- Needed: 72 a year, three on each robot arm.
- It closes the end of a wrist joint against dust and comes off for service of the circuit board beneath.
- Datum: the housing's end face; z runs outward.
- The housing is 82 mm across with a 66 mm bore, smooth for 12 mm inward. Three M2.5 threads lie on a 74 mm circle.
- Seal: an O-ring, 63 × 1.5 mm, against that bore.
- Inside, a cable retainer ends at z = -9. Leads loop above it up to z = +3.7 and run down near the bore, where they need a 60.4 mm clear width.
- A trim ring, 66 mm in bore and 3 mm high, will lie flat over the screws, from z = 3 to 6.
- It carries no load but knocks. Indoor use.

A cap that only keeps dust out can be plastic. An injection mould would not pay at 72 a year, so I turn it from ABS bar and drill three holes.

A 65.7 mm spigot enters the bore by 5 mm. Its groove is 63.7 mm across and 2 mm wide, so the 1.5 mm O-ring is squeezed into 1.15 mm, about 23 percent. The inside is bored to 60.5 mm for the leads; that leaves 2.6 mm of wall, and 1.6 mm under the groove.

The flange matches the housing's 82 mm and is 3 mm thick. The M2.5 heads are countersunk, so the trim ring lies flat on them. A boss of 65.6 mm rises another 3 mm to centre that ring and end flush with it.

The roof is 2 mm thick with its underside at z = 4, which clears the lead loops by 0.3 mm and leaves them 13 mm above the retainer.

The part in FreeCAD (millimetres):

```python
"""Small cap. The housing's end face, the brief's z = 0, is at z = 94 here; z runs outward."""

import math
import FreeCAD as App
import Part
from FreeCAD import Vector

CLEAR = {2: 2.4, 2.5: 2.9, 3: 3.4, 4: 4.5, 5: 5.5, 6: 6.6, 8: 9}
barrel, length = 82, 94
cap_bore, cap_circle, cap_m, cap_h = 66, 74, 2.5, 6


def clear(at, m, depth):
    """A clearance hole for a sunk screw of size m, down from the point at."""
    d = CLEAR[m]
    sink = round(2.24 * m + 0.4, 1)
    cone_depth = (sink - d) / 2
    hole = Part.makeCylinder(d / 2, depth + 1, at - Vector(0, 0, depth + 1))
    cone = Part.makeCone(d / 2, sink / 2 + 0.5, cone_depth + 0.5, at - Vector(0, 0, cone_depth))
    return hole.fuse(cone)


def circle(d, count, z=0, start=0):
    angles = [math.radians(start + 360 * k / count) for k in range(count)]
    return [Vector(d / 2 * math.cos(a), d / 2 * math.sin(a), z) for a in angles]


def section(points, edge):
    """Half the section of a round piece from (diameter, z) points, anticlockwise; square outer corners get a lead-in."""
    ps = [Vector(d / 2, 0, z) for d, z in points]
    out = []
    for a, p, b in zip(ps[-1:] + ps[:-1], ps, ps[1:] + ps[:1]):
        back, ahead = (a - p).normalize(), (b - p).normalize()
        if p.x > 0 and back.cross(ahead).y > 0:
            out += [p + back * edge, p + ahead * edge]
        else:
            out.append(p)
    return Part.Face(Part.makePolygon(out + out[:1]))


def steps(z, *runs):
    """The points of a stepped diameter that starts at z; each run is (diameter, the z where it ends)."""
    points = []
    for d, end in runs:
        points += [(d, z), (d, end)]
        z = end
    return points


CAP_SPIGOT = 5
CAP_WALL, CAP_TOP = 2.6, 2
O_GROOVE = (2.3, 2)

z, spigot, top = length, cap_bore - 0.3, length + cap_h

outside = steps(z - CAP_SPIGOT, (spigot, z - 3.5), (cap_bore - O_GROOVE[0], z - 3.5 + O_GROOVE[1]),
                (spigot, z), (barrel, z + cap_h / 2), (cap_bore - 0.4, top))
inside = steps(z - CAP_SPIGOT, (spigot - 2 * CAP_WALL, top - CAP_TOP)) + [(0, top - CAP_TOP), (0, top)]
cap = section(outside + inside[::-1], 0.3).revolve(Vector(0, 0, 0), Vector(0, 0, 1), 360)

cap_holes = [clear(p, cap_m, cap_h / 2) for p in circle(cap_circle, 3, z + cap_h / 2, 60)]

result = cap.cut(cap_holes).removeSplitter()
Part.show(result)
```
